This plate joins the three wheel drives of a small indoor robot to the frame above. Five are needed a year. Datum: the robot's centre, x right, y rearward; u, v are the same axes turned by −20°.

- Drives hang below at 90°, 210° and 330°. Each takes four M5 screws from below, 103 and 123 mm out and 31.5 mm to either side. From 131 mm outward, a drive's flange rises past the plate.
- Four frame posts stand at u, v = ±79, on M6 screws from below. A drive covers one screw.
- PC on top: M4 at u = −54 and 34, v = ±100.
- Leads need 20 mm holes at u, v = (−79, 5), (70, −44), (62, 40).
- Lamp: M4 at x, y = (−132.4, 3.3), (−123.4, −12.3).
- Foot lever below: M4 at (0, 0), (−123, 71). Its paddle sweeps past the rim at 163 mm radius.
- Worst wheel load: 425 N upward, 174 mm out.

The wheel load bends the plate most where a drive ends inboard. Taking that edge at 95 mm and a strip only 80 mm wide, 425 N × 79 mm on 480 mm³ gives 70 MPa at 6 mm thickness. 6061-T6 yields near 275 MPa. The same 6 mm gives the M5 screws a usable thread, so no nuts are needed among the equipment above.

A 316 mm disc holds the outermost lever screw and stays 5 mm inside the paddle's sweep. Three flats are there to let the drive flanges pass, and their corners are rounded to 10 mm. They lie 130 mm out, which leaves the flanges a gap of 1 mm. At 131 mm there would be no gap at all, and the laser's scatter and the powder coat would make the two foul.

The post holes are countersunk from below. Their heads end flush, so the drive that covers one of them still seats flat.

The outline is laser-cut. The screw holes are drilled in one jig, because they set the 120° between the wheels. Powder coat finishes it.

The model, in build123d:

```python
"""Chassis."""

import math
from build123d import *

CLEAR = {3: 3.4, 4: 4.5, 5: 5.5, 6: 6.6, 8: 9}  # ISO 273, medium
SINK = 2.24  # head of an ISO 10642 screw, in diameters
WHEEL_ANGLES = {"left wheel": 210, "right wheel": 330, "rear wheel": 90}
MOTOR_R = 109
BRACKET_FACE = 22
BRACKET_R = MOTOR_R + BRACKET_FACE
CHEEK_X = 31.5
BRACKET_BOLT_HOLES = [(side * CHEEK_X, z) for side in (-1, 1) for z in (-8, -28)]
CHASSIS_D = 316
CHASSIS_T = 6
CHASSIS_CORNER = 10
CHASSIS_FLAT_R = BRACKET_R - 1  # a gap to the drive flanges, for the laser's scatter and the powder coat
PLUG_HOLE = 20
RELEASE_ANGLE = 150
GUIDE_R = 142
FRAME_TURN = -20
POST_PITCH = 158
POSTS = [(i * POST_PITCH / 2, j * POST_PITCH / 2) for i in (-1, 1) for j in (-1, 1)]
MOTOR_GROMMETS = [(-79, 5), (70, -44), (62, 40)]  # left, right, rear
PC_U = -10
PC_SCREWS = [(PC_U + i * 44, j * 100) for i in (-1, 1) for j in (-1, 1)]
LAMP_PLACE = (-60, BRACKET_R)  # across and along the left wheel's axis
LAMP_SCREWS = [(-9, 18), (9, 18)]


def polar(radius, angle):
    return (radius * math.cos(math.radians(angle)), radius * math.sin(math.radians(angle)))


def turned(points, angle):
    return [tuple(Vector(*point).rotate(Axis.Z, angle))[:2] for point in points]


def by_wheel(angle, across, along):
    """A place in plan, given across and along the axis of the wheel at that angle."""
    return turned([(along, across)], angle)[0]


BRACKET_SCREWS = [by_wheel(a, x, BRACKET_R + z) for a in WHEEL_ANGLES.values() for x, z in BRACKET_BOLT_HOLES]
LAMP_BRACKET_SCREWS = [by_wheel(WHEEL_ANGLES["left wheel"], LAMP_PLACE[0] + x, LAMP_PLACE[1] - y) for x, y in LAMP_SCREWS]
RELEASE_SCREWS = [(0, 0), polar(GUIDE_R, RELEASE_ANGLE)]


def chassis_outline():
    with BuildSketch() as outline:
        Circle(CHASSIS_D / 2)
        with PolarLocations(CHASSIS_FLAT_R, 3, WHEEL_ANGLES["rear wheel"]):
            Rectangle(CHASSIS_D, CHASSIS_D, align=(Align.MIN, Align.CENTER), mode=Mode.SUBTRACT)
        fillet(outline.vertices().filter_by(lambda v: abs(v.Y) > 1), CHASSIS_CORNER)
    return outline.sketch


outline = chassis_outline()
with BuildPart() as chassis:
    extrude(outline, CHASSIS_T)
    with Locations(Plane.XY.offset(CHASSIS_T)):
        with Locations(*BRACKET_SCREWS):
            Hole(5 / 2)
        with Locations(*turned(PC_SCREWS, FRAME_TURN), *LAMP_BRACKET_SCREWS, *RELEASE_SCREWS):
            Hole(4 / 2)
        with Locations(*turned(MOTOR_GROMMETS, FRAME_TURN)):
            Hole(PLUG_HOLE / 2)
    with Locations(*[Location(post, (180, 0, 0)) for post in turned(POSTS, FRAME_TURN)]):
        CounterSinkHole(CLEAR[6] / 2, SINK * 6 / 2, counter_sink_angle=90)

result = chassis.part
```
